A lift's ball nut drives the lower carriage through this housing, to which the upper carriage latches (mm; x sideways, y forward from the screw's axis, z from the nut's flange). The nut's 32 mm body rises 31 into it (M5 at ±18.6, ±10.75); the lower carriage's back lies at y 30 up to z 50 (M4 at ±22, z 7 and 38; 4 mm dowels at ±22, 22.5), the upper carriage's above z 53; a 5 mm pin must stand out 7 on the left at y 19, z 68; two 16 mm bumpers at ±20, 0 strike at z 90, and a 24 mm grease cup, barbed 18.1 down, sits 20.5 deep there. Behind, the channel's floor lies at y -22.5 and cable clips reach y -17.5 beyond x 20; thrust is 1.26 kN, the pin's pull 1.46 kN, a crash about 2.6 kN, for 200 a year.

One block links nut, carriage, latch and upper stop, so their places all come from the same piece of aluminium 6061-T6, milled and bored.

It stands on the nut's flange, and the lifted weight presses the joint together. Only the lower 45 mm comes forward to the carriage at y 30. The upper half ends at y 25 and slips behind the upper carriage with 5 mm to spare.

Two dowels would take even a crash in shear: 2600 N / (2 x 12.6 mm²) = 103 MPa. The nut's bore is 32 mm deep, just over the nut's length. Above it a 20 mm passage clears the screw.

The latch pin is pressed 13 mm deep into a 4.98 mm hole. The top, 90 mm up, is flat where the bumpers strike, and its recess has an inner groove for the cup's barbs.

The back passes the channel's floor by 1.5 mm, and its cut corners clear the cable clips by about 1 mm.

The part in CadQuery (millimetres):

```python
"""Nut housing."""

from math import cos, radians, sin
import cadquery as cq

UP = (0, 0, 1)
DOWN = (0, 0, -1)
FRONT = (0, 1, 0)
RIGHT = (1, 0, 0)
LEFT = (-1, 0, 0)


def both(*points):
    """Each point and its mirror image in x."""
    return [(side * x, *rest) for x, *rest in points for side in (-1, 1)]


def level(points, z):
    """Points (x, y) at height z."""
    return [(x, y, z) for x, y in points]


def upright(points, y):
    """Points (x, z) in the plane at y."""
    return [(x, y, z) for x, z in points]


PITCH = {2: 0.4, 3: 0.5, 4: 0.7, 5: 0.8, 6: 1, 8: 1.25, 12: 1}  # coarse, but for M12 x 1
DOWEL_D = 4
SEAT_Y = 17
BLOCK_H = 13
PLATE_BACK = SEAT_Y + BLOCK_H
UPPER_H = 100
UPPER_Z = 329
LOWER_H, LOWER_Z = 155, 135.5
REST_PAD_H = 3
PICK_UP = UPPER_Z - LOWER_Z - (UPPER_H + LOWER_H) / 2 - REST_PAD_H
LATCH_Y = 20
LATCH_Z = -3
LATCH_PIN_D = 5
CATCH_IN = 13
LATCH_PIN_SEAT = LATCH_PIN_D - 0.02
CATCH = (-1, -32)
HOUSING_W, HOUSING_BACK, HOUSING_FRONT, HOUSING_TOP = 57, -21, 25, 253
HOUSING_H, HOUSING_PAD_H, NUT_ROOM, PASSAGE_D = 90, 45, 32, 20
NUT_Z = HOUSING_TOP - HOUSING_H
HOUSING_TOP_HOLES, HOUSING_FRONT_HOLES, HOUSING_PIN_HOLES = both((20, 10.5)), both((20, HOUSING_H - 14)), both((25.5, HOUSING_H - 14))
HOUSING_SCREWS, HOUSING_DOWELS, HOUSING_DOWEL_IN = both((22, 7), (22, 38)), both((22, 22.5)), 8
WIRE_WAY = (19, -16.5)  # x, y: a rebate in each rear corner passes over the cable clips
CUP_D = 24
CUP_L = 20.5
CUP_GROOVE_D = CUP_D + 0.8
CUP_GROOVE_ZS = (0.6 - CUP_L, 2.6 - CUP_L)
CUP_LEAD_IN = 0.4
CATCH_HOLE = (LATCH_Y + CATCH[0], UPPER_Z + LATCH_Z + CATCH[1] - PICK_UP - NUT_Z)  # y, z
NUT_D = 32
NUT_CIRCLE = 43
NUT_HOLES = both(*[(NUT_CIRCLE / 2 * cos(radians(a)), NUT_CIRCLE / 2 * sin(radians(a))) for a in (-30, 30)])


def facing(point, out):
    """A place at point, with its z along out."""
    return cq.Plane(origin=point, xDir=FRONT if out == LEFT else RIGHT, normal=out).location


def symmetric(half):
    """A closed outline from its right half."""
    return half + [(-x, y) for x, y in reversed(half)]


def holes(points, out, steps):
    """A hole at each point of the face that looks along out; steps are (diameter, depth) from its mouth."""
    profile = [(0, 0), *((d / 2, -depth) for d, depth in steps), (0, -steps[-1][1])]
    tool = cq.Workplane("XZ").polyline(profile).close().revolve(360, (0, 0), (0, 1)).val()
    return cq.Workplane(obj=cq.Compound.makeCompound([tool.moved(facing(point, out)) for point in points]))


def drill(points, out, d, depth):
    return holes(points, out, [(d, 0), (d, depth)])


def tap(points, out, m, depth, mouth=0):
    """Blind tapped holes, drilled three pitches deeper than their thread."""
    core, lead_in = m - PITCH[m], [(mouth, 0), (m, (mouth - m) / 2)] if mouth else [(m, 0)]
    return holes(points, out, [*lead_in, (m, depth), (core, depth), (core, depth + 3 * PITCH[m])])


def ream(points, out, d, depth):
    """Blind reamed holes, with chip room under the reamer."""
    drilled = round(d - 0.2, 1)
    return holes(points, out, [(d, 0), (d, depth), (drilled, depth), (drilled, depth + 1)])


x, (way_x, way_y) = HOUSING_W / 2, WIRE_WAY
body = (
    cq.Workplane("XY")
    .polyline(symmetric([(way_x, HOUSING_BACK), WIRE_WAY, (x, way_y), (x, HOUSING_FRONT)]))
    .close()
    .extrude(HOUSING_H)
)
pad = cq.Workplane("XY", origin=(-x, HOUSING_FRONT, 0)).box(
    HOUSING_W, PLATE_BACK - HOUSING_FRONT, HOUSING_PAD_H, centered=False
)
cup_groove = (
    cq.Workplane("XY", origin=(0, 0, HOUSING_H + CUP_GROOVE_ZS[0]))
    .circle(CUP_GROOVE_D / 2)
    .extrude(CUP_GROOVE_ZS[1] - CUP_GROOVE_ZS[0])
)

result = (
    body.union(pad)
    .cut(holes([(0, 0, 0)], DOWN, [(NUT_D + 1, 0), (NUT_D, 0.5), (NUT_D, NUT_ROOM), (PASSAGE_D, NUT_ROOM), (PASSAGE_D, HOUSING_H)]))
    .cut(holes([(0, 0, HOUSING_H)], UP, [(CUP_D + 2 * CUP_LEAD_IN, 0), (CUP_D, CUP_LEAD_IN), (CUP_D, CUP_L)]))
    .cut(cup_groove)
    .cut(tap(level(NUT_HOLES, 0), DOWN, 5, 11.5))
    .cut(tap(upright(HOUSING_SCREWS, PLATE_BACK), FRONT, 4, 10))
    .cut(ream(upright(HOUSING_DOWELS, PLATE_BACK), FRONT, DOWEL_D, HOUSING_DOWEL_IN))
    .cut(tap(level(HOUSING_TOP_HOLES, HOUSING_H), UP, 4, 7, mouth=5.5))
    .cut(tap(upright(HOUSING_FRONT_HOLES, HOUSING_FRONT), FRONT, 4, 8, mouth=5.5))
    .cut(drill(upright(HOUSING_PIN_HOLES, HOUSING_FRONT), FRONT, 3, 6))
    .cut(ream([(-x, *CATCH_HOLE)], LEFT, LATCH_PIN_SEAT, CATCH_IN))
)
```
